The front wall of a robot's chest frame. It ties the shoulders to two decks and carries electronics. Positions are (sideways, up) in mm from the waist joint.

- M4 threads behind it: lower deck (±35, 145), neck deck (±30, 300), shoulder mounts (±91, 256) and (±103, 200).
- Each shoulder puts up to 460 N up or down on its pair.
- M4 inserts of the front shells: (±53.5, 268), (±34, 200), screwed from behind.
- M3 units on the front: computer (±38, 230 and 268), lidar (0, 162 and 204), inertial sensor (59 and 77, 170), stop receiver (28 and 46, 169), lamp spacers (±55, 222).
- Sockets face backward: computer's within ±27, 233 to 265; lidar (-6, 190); sensor (68, 170); receiver (37, 186).
- A lamp lead passes forward near (-67, 226).
- 900 a year.

All neighbours meet this wall in two parallel faces, so it is a flat 4 mm plate of 7075-T6. Milling its outline, windows and holes in one clamping keeps the shoulder, deck and shell holes true to each other.

The outline follows the outer screws: 227 mm at its widest beside the shoulders, narrowing to just under 80 mm at its top edge. A shoulder's 460 N comes to 230 N a screw, little for 4 mm of plate.

The electronics plug in from behind, so each socket gets a window. The computer's nine share one of 62 by 40 mm. The lidar, sensor and receiver have their own, 1.5 mm wider than the plug at each end. Two windows of 24 by 54 mm stand beside the shoulders, and the right one passes the lamp lead.

All screw holes are plain clearance holes. The threads are in the neighbours, so no thread depends on the thin plate.

CAD program (CadQuery, mm):

```python
"""Chest plate."""

import math
import cadquery as cq

SHOULDER_Y, SHOULDER_Z, SHOULDER_RISE = 191, 248, 12  # from the waist cross; the pitch axis rises outward
SHOULDER_PITCH_FACE = 53

CHEST_SCREWS = [(-53.5, 268), (53.5, 268)]
BELLY_SCREWS = [(-34, 200), (34, 200)]

THREADS = {3: 3.4, 4: 4.5}  # clearance hole

NECK_FACE = 305
PLATE_X, PLATE_T = 39, 4
DECK_Z = 142
DECK_T = 8
IMU_AT, RECEIVER_AT = (68, 170), (37, 175)
UNIT_SCREWS = {
    "Computer": [(y, z) for y in (-38, 38) for z in (230, 268)],
    "Lidar": [(0, 162), (0, 204)],
    "Inertial sensor": [(IMU_AT[0] + d, IMU_AT[1]) for d in (-9, 9)],
    "Stop receiver": [(RECEIVER_AT[0] + d, RECEIVER_AT[1] - 6) for d in (-9, 9)],
}
PLUGS = {"JST GH 4": (6.6, 4.5), "JST GH 7": (10.4, 4.5)}  # mouths of their sockets
UNIT_SOCKETS = {  # in the face by which each unit is screwed on: plug, y, z
    "Lidar": ("JST GH 7", -6, 190),
    "Inertial sensor": ("JST GH 4", *IMU_AT),
    "Stop receiver": ("JST GH 4", RECEIVER_AT[0], RECEIVER_AT[1] + 11),
}
LIGHT_SCREWS = [(y, 222) for y in (-55, 55)]


def shoulder_screw(side, u):
    """(y, z) of a screw into a shoulder mount, u along the mount."""
    rise = math.radians(SHOULDER_RISE)
    inward = SHOULDER_PITCH_FACE + 43
    y = SHOULDER_Y - inward * math.cos(rise) + u * math.sin(rise)
    z = SHOULDER_Z - inward * math.sin(rise) - u * math.cos(rise)
    return side * y, z


def plate_screws():
    """Screws of the chest plate: to the deck, the neck deck and the shoulder mounts."""
    deck = [(y, DECK_Z + DECK_T / 2 - 1) for y in (-35, 35)]
    neck = [(y, NECK_FACE - 5) for y in (-30, 30)]
    shoulders = [shoulder_screw(s, u) for s in (1, -1) for u in (-29, 29)]
    return deck + neck + shoulders


def window(y, z, width, height, r):
    """A cutter for a window with rounded corners, centred on (y, z)."""
    return (
        cq.Workplane("YZ", origin=(PLATE_X, y, z))
        .rect(width, height)
        .extrude(PLATE_T)
        .edges("|X")
        .fillet(r)
    )


def clearance(d, points):
    """Cutters for the clearance holes of screws."""
    return (
        cq.Workplane("YZ", origin=(PLATE_X, 0, 0))
        .pushPoints(points)
        .circle(THREADS[d] / 2)
        .extrude(PLATE_T)
    )


half = [(84, DECK_Z - 3), (114, 198), (101, 262), (40, NECK_FACE + 1)]
plate = (
    cq.Workplane("YZ", origin=(PLATE_X, 0, 0))
    .polyline(half + [(-y, z) for y, z in reversed(half)])
    .close()
    .extrude(PLATE_T)
)
plate = plate.edges("|X").edges("not >Z").fillet(8)
plate = plate.edges("|X").edges(">Z").fillet(5)

for side in (1, -1):
    plate = plate.cut(window(side * 72, 223, 24, 54, 10))
plate = plate.cut(window(0, 249, 62, 40, 4))  # the computer's plugs
for kind, y, z in UNIT_SOCKETS.values():
    plate = plate.cut(window(y, z, PLUGS[kind][0] + 3, 7, 1))

unit_points = [point for points in UNIT_SCREWS.values() for point in points]
plate = plate.cut(clearance(3, unit_points + LIGHT_SCREWS))
plate = plate.cut(clearance(4, plate_screws() + CHEST_SCREWS + BELLY_SCREWS))

result = plate
```
